This hub joins a robot's drive wheel tyre to its gearbox. Measure from the gearbox's mounting face, outward along the axle.

The output flange is 94 mm across, with its face at 34 mm. A 62 mm pilot runs on to 48 mm, and there are six M5 threads on an 80 mm circle. A fixed plate reaches out to 12 mm, and a frame strip passes at 56 mm. Nothing may touch either.

A polyurethane tyre is formed on the hub: 156.4 mm over the tread, about 7 mm thick, from 14 to 52 mm. It must not creep round or sideways.

The wheel carries up to 2.1 kN and 68 N m at peak, indoors on concrete. We build 800 a year.

The tyre must stay put under 68 N m without relying on its bond alone. The 142 mm rim therefore has two grooves, 4 mm wide and 2 mm deep, that hold it sideways, and twelve blind 8 mm holes that the tyre fills. At 71 mm radius the peak is 960 N, or about 4 MPa on the holes' 2.5 mm deep walls.

The hub is turned from aluminium 6061-T6, since all but the holes is round. A 12 mm web sits on the output face at 34 mm and centres on the pilot with a 62 mm bore. The rim is 7 mm thick over a 128 mm inside, so it reaches back round the gearbox output to 14 mm, 2 mm clear of the fixed plate.

The outer side is dished 6 mm deep. M5 heads 5 mm high then stay inside the rim, which ends 4 mm short of the frame strip.

The part in OpenSCAD (millimetres):

```openscad
// Wheel hub.

$fn = 192;
eps = 0.01;

CLEAR_5 = 5.5;  // clearance hole
LEAD_IN = 0.5;
WHEEL_D = 156.4;
WHEEL_W = 38;
RIM_D = 142;
WHEEL_GAP = 14;

// the tyre fills grooves and blind holes
RIM_GROOVE_D = 138;
RIM_GROOVE_W = 4;
RIM_LAND = 5;
RIM_KEYS = 12;
RIM_KEY_D = 8;
RIM_KEY_DEPTH = 2.5;

HUB_FACE = 34;
HUB_WEB = 12;
HUB_BORE = 62;
HUB_ROOM = 128;
HUB_HOLES = bolt_circle(80, 6);

HUB_OUT = WHEEL_GAP + WHEEL_W;
HUB_BACK = HUB_FACE + HUB_WEB;
HUB_INSIDE = [
    [HUB_ROOM, WHEEL_GAP - eps],
    [HUB_ROOM, HUB_FACE - 3],
    [HUB_ROOM - 6, HUB_FACE],
    [HUB_BORE + 2 * LEAD_IN, HUB_FACE],
    [HUB_BORE, HUB_FACE + LEAD_IN],
    [HUB_BORE, HUB_BACK]
];
HUB_DISH = [
    [HUB_ROOM - 6, HUB_BACK],
    [HUB_ROOM, HUB_BACK + 3],
    [HUB_ROOM, HUB_OUT + eps]
];
HUB_MIDDLE = WHEEL_GAP + WHEEL_W / 2;
RIM_GROOVES = [WHEEL_GAP + RIM_LAND, HUB_OUT - RIM_LAND - RIM_GROOVE_W];

function bolt_circle(d, count, start = 0) =
    [for (k = [0 : count - 1]) d / 2 * [cos(start + 360 * k / count), sin(start + 360 * k / count)]];

// A round piece from its half section of [diameter, z] corners.
module turned(profile) {
    rotate_extrude()
        polygon([for (p = profile) [p[0] / 2, p[1]]]);
}

module holes(d, z0, z1, points) {
    for (p = points)
        translate([p[0], p[1], z0 - eps])
            cylinder(d = d, h = z1 - z0 + 2 * eps);
}

module tube(inside, outside, length) {
    turned([[inside, 0], [outside, 0], [outside, length], [inside, length]]);
}

module key_hole() {
    turned([
        [0, 1],
        [RIM_KEY_D, 1],
        [RIM_KEY_D, -RIM_KEY_DEPTH],
        [0, -RIM_KEY_DEPTH - 0.3 * RIM_KEY_D]
    ]);
}

// The solid drum that the tyre is formed on: its grooves hold the tyre sideways, and its holes take the torque.
module rim() {
    difference() {
        translate([0, 0, WHEEL_GAP])
            cylinder(d = RIM_D, h = WHEEL_W);
        for (z = RIM_GROOVES)
            translate([0, 0, z])
                tube(RIM_GROOVE_D, WHEEL_D, RIM_GROOVE_W);
        for (k = [0 : RIM_KEYS - 1])
            rotate([0, 0, 360 * (k + 0.5) / RIM_KEYS])
                translate([RIM_D / 2, 0, HUB_MIDDLE])
                    rotate([0, 90, 0])
                        key_hole();
    }
}

module hub() {
    difference() {
        rim();
        turned(concat(HUB_INSIDE, HUB_DISH, [[0, HUB_OUT + eps], [0, WHEEL_GAP - eps]]));
        holes(CLEAR_5, HUB_FACE, HUB_BACK, HUB_HOLES);
    }
}

hub();
```
